- Carries a zoom camera on the tilting output of a robot's camera head.
- Datum: the tilt axis, at the camera's middle plane.
- Tilt output: a flat face 38 mm to one side, 34 across, with four M4 threads on a 24 circle, at 45° to the vertical.
- Camera: 88 wide, 240 long, its flat underside 22 above the axis. M5 threads, 10 deep, at -22 and +14 across (plus is toward the output) and ±20 lengthwise.
- With hood and lamp it weighs 1.7 kg.
- It tilts 60° each way. The head's lid lies 68 below the axis.
- Jolts of 5 g from driving; rain and spray.
- 10 a year.

Two flat faces at a right angle need one bend, so this is a laser-cut blank of 3 mm 5052-H32, an alloy that folds without cracking and resists spray.

The camera's weight hangs 36.5 mm from the upright face. At 5 g that is 83 N × 36.5 mm = 3.0 Nm. The sheet is 64 mm wide, of which 55 remain beside the two upper screw holes. There it bends with 37 MPa, far below yield.

The upright face covers the output, but for its top 2 mm where the bend begins, and has four 4.5 mm holes. The shelf reaches 32 mm past the axis and has four 5.5 mm holes, so the outer pair of screws still has 10 mm to the edge.

The lower corners of the upright swing at a radius of 47 mm, so they clear the lid at every angle. The bend has an inside radius of 4.

The part in CadQuery (millimetres):

```python
"""Zoom cradle."""

import cadquery as cq

CLEAR = {3: 3.4, 4: 4.5, 5: 5.5, 6: 6.6, 8: 9, 10: 11, 12: 12.5}
CRADLE_X, CRADLE_T, ZOOM_UP = 38, 3, 22
ZOOM_SCREWS = [(-22, -20), (-22, 20), (14, -20), (14, 20)]

inside = CRADLE_T + 1
bend = inside + CRADLE_T

# The section of bent sheet
cradle = (
    cq.Workplane("XZ")
    .moveTo(CRADLE_X, -34)
    .lineTo(CRADLE_X, ZOOM_UP - bend)
    .tangentArcPoint((CRADLE_X - bend, ZOOM_UP), relative=False)
    .lineTo(-32, ZOOM_UP)
    .lineTo(-32, ZOOM_UP - CRADLE_T)
    .lineTo(CRADLE_X - bend, ZOOM_UP - CRADLE_T)
    .tangentArcPoint((CRADLE_X - CRADLE_T, ZOOM_UP - bend), relative=False)
    .lineTo(CRADLE_X - CRADLE_T, -34)
    .close()
    .extrude(32, both=True)
)

# Servo output screws in the cheek
cradle = (
    cradle.copyWorkplane(cq.Workplane("YZ", origin=(CRADLE_X, 0, 0)))
    .polarArray(24 / 2, 45, 360, 4)
    .hole(CLEAR[4], CRADLE_T)
)

# Zoom screws in the top
cradle = (
    cradle.copyWorkplane(cq.Workplane("XY", origin=(0, 0, ZOOM_UP)))
    .pushPoints(ZOOM_SCREWS)
    .hole(CLEAR[5], CRADLE_T)
)

result = cradle
```
